- Axle for a pair of small track wheels on a toy crawler, one wheel on each side of a frame.
- Datum: middle of the frame; distances along the axle in mm.
- Frame: two nylon walls, each from 5.2 to 7. The axle turns in them, and they will be bored to suit it.
- Wheels: acetal, 20.4 across, each from 7.3 to 16, bored to suit and closed at the outer face. They must turn with the axle and stay on without screws.
- Load: 40 N on the pair when the truck bounces on one stone; about 580 rpm.
- Sand, dust, some damp. No grease after assembly.
- 1,000,000 a year.

A million a year calls for a part that needs no turning. A straight pin is cut and chamfered from wire on a header, then knurled at both ends to grip the wheels. A smooth pin would be only 0.03 mm larger than the wheel's 2.97 mm bore, and the spread of a moulded bore can use that up. So 24 straight grooves, 0.14 mm deep, are rolled into the last 7 mm of each end, and the metal they push up makes crests 3.1 mm across. These are 0.13 mm larger than the wheel's bore and bite into it, pass through a frame wall bored 3.2 mm, and stay at least 0.7 mm clear of the wall in use. Low-carbon heading steel suits it, and zinc plating keeps off rust.

The diameter is 3 mm. Each frame wall then sees 20 / (3 × 1.8) = 3.7 MPa. At 580 rpm the pin rubs at 0.091 m/s, which makes 0.34 MPa·m/s. Dry nylon bears only about 0.1 for long, so it takes this load in short bounces but not steadily: the truck's weight and the track's pull together must stay under about 12 N on the pair. Bending at the wall is 20 N × 5.6 mm on a section modulus of 2.65 mm³, about 42 MPa, so the steel is hardly worked. The pressure on the plastic sets the size. A thicker pin would not raise the 12 N, since it rubs faster by as much as it presses less; a longer bearing in the wall would.

At 30 mm long, the pin enters each wheel by 7.7 mm and leaves 1 mm of closed face. The wheels are pressed on until the pin meets that floor, so its length also sets the gap between wheel and frame, 0.3 mm a side.

Both ends have a 0.35 mm chamfer and are alike, so it cannot be fitted the wrong way round.

The part in build123d (millimetres):

```python
"""Roller pin, knurled at both ends. The origin is the middle of one end face and the pin runs along +z, so the middle of the frame is at z = 15."""

from build123d import *

ROLLER_PIN = 3
ROLLER_PIN_L = 30
KNURL_D, KNURL_L, KNURL_GROOVES, KNURL_DEPTH = 3.1, 7, 24, 0.14  # across the crests; the depth is from crest to root
ADD, CUT = Mode.ADD, Mode.SUBTRACT


def shape(points, r=0):
    with BuildSketch() as sketch:
        area = sum(a[0] * b[1] - a[1] * b[0] for a, b in zip(points, [*points[1:], points[0]]))
        Polygon(*(points if area > 0 else points[::-1]), align=None)
        if r:
            fillet(sketch.vertices(), r)
    return sketch.sketch


def turned(profile, mode=ADD, plane=Plane.XY):
    """Revolves a profile of (radius, z) points about z."""
    add(plane * Solid.revolve(Plane.XZ * shape(profile).face(), 360, Axis.Z), mode=mode)


# The crests stand proud of the pin, and the grooves run 0.1 past them.
KNURLED_END = [(0, 0), (ROLLER_PIN / 2 - 0.3, 0), (KNURL_D / 2, 0.3 + (KNURL_D - ROLLER_PIN) / 2), (KNURL_D / 2, KNURL_L - 0.1), (ROLLER_PIN / 2, KNURL_L - 0.1)]
ROLLER_PIN_PROFILE = [*KNURLED_END, *((r, ROLLER_PIN_L - z) for r, z in KNURLED_END[::-1])]
groove = shape([(KNURL_D / 2 - KNURL_DEPTH, 0), (KNURL_D / 2 + 0.05, KNURL_DEPTH + 0.05), (KNURL_D / 2 + 0.05, -KNURL_DEPTH - 0.05)]).face()

with BuildPart() as pin:
    turned(ROLLER_PIN_PROFILE)
    for z in (0, ROLLER_PIN_L - KNURL_L):
        add([Rot(0, 0, 360 / KNURL_GROOVES * (k + 0.5)) * Solid.extrude(Pos(0, 0, z) * groove, (0, 0, KNURL_L)) for k in range(KNURL_GROOVES)], mode=CUT)

result = pin.part
```
